Design the cover that shuts the three rooms of an optical bench against daylight and against each other's light. Datum in mm: x from the flow cell's axis, y back from the bench's front face.

- Milled top of the bench, rims from 5 mm wide, outline: (-32,0) (116,0) (116,107) (32,107) (32,191) (-35,193) (-117,136) (-115,83) (-32,83).
- M3 threads, 8 mm deep: (32,5) (110,5) (110,102) (32,102) (-27,5) (-27,52) (27,186) (-33,189) (-113,133.5) (-110,88).
- A removable cell plate, x ±27.5, seats on the front face and stands 1 mm above the bench's top. Nothing may keep it off that face.
- A foam cushion above rests 1.5 mm over the bench's top when relaxed. It should be pressed 0.5 mm. Over each thread it has a recess 8 mm wide, up to 5 mm above the bench's top, for the screw's head.
- A foam light seal is stuck underneath.
- Opened only for service. 1,500 a year.

A flat plate on a milled rim is enough here, so I cut it by laser from 5052 sheet, without bends or tooling. Black anodising keeps its underside from reflecting light between the optics.

The thickness is 2 mm. The cushion starts 1.5 mm above the bench, so this gives the 0.5 mm of pressure that holds the unit down. An M3 x 8 screw still finds 6 mm of thread.

The outline follows the bench, with corners of 5 mm radius, except at the front. There the edge stands back 0.3 mm. The cell plate rises 1 mm past the joint, and a lid that stood forward would hold it off its seat, tilt the cell and open a gap for light.

Ten holes of 3.4 mm leave 0.2 mm round each screw for the positions of the tapped holes. The screws sit at the corners of the rooms, at most 97 mm apart along an edge.

CAD program (CadQuery, mm):

```python
"""Optical lid, its underside at z = 0. The flow cell's axis lies at x = -28, the bench's front face at y = 77."""

import cadquery as cq

M3_CLEAR = 3.4
FACE_Y = 77
LAMP_X = 88
LID_T = 2
BODY_PLAN = ((-60, 73), (92, 73), (92, 184), (4, 184), (4, 268), (-63, 270), (-145, 213), (-143, 160), (-60, 160))
EXCITATION_ROOM = ((4, 82), (82, 82), (82, 179), (4, 179))
SAMPLE_ROOM = ((-55, 82), (-1, 82), (-1, 124), (-55, 124))
EMISSION_ROOM = ((-55, 129), (-1, 129), (-1, 263), (-60, 263), (-138, 209), (-138, 165), (-55, 165))
BODY_SCREWS = (*EXCITATION_ROOM, SAMPLE_ROOM[0], EMISSION_ROOM[0], EMISSION_ROOM[2], (-61, 266), (-141, 210.5), EMISSION_ROOM[5])

lid = (
    cq.Workplane("XY")
    .polyline([(min(x, LAMP_X), max(y, FACE_Y + 0.3)) for x, y in BODY_PLAN])
    .close()
    .extrude(LID_T)
    .edges("|Z")
    .fillet(5)
    .faces(">Z")
    .workplane(origin=(0, 0, 0))
    .pushPoints(BODY_SCREWS)
    .hole(M3_CLEAR)
)

result = lid
```
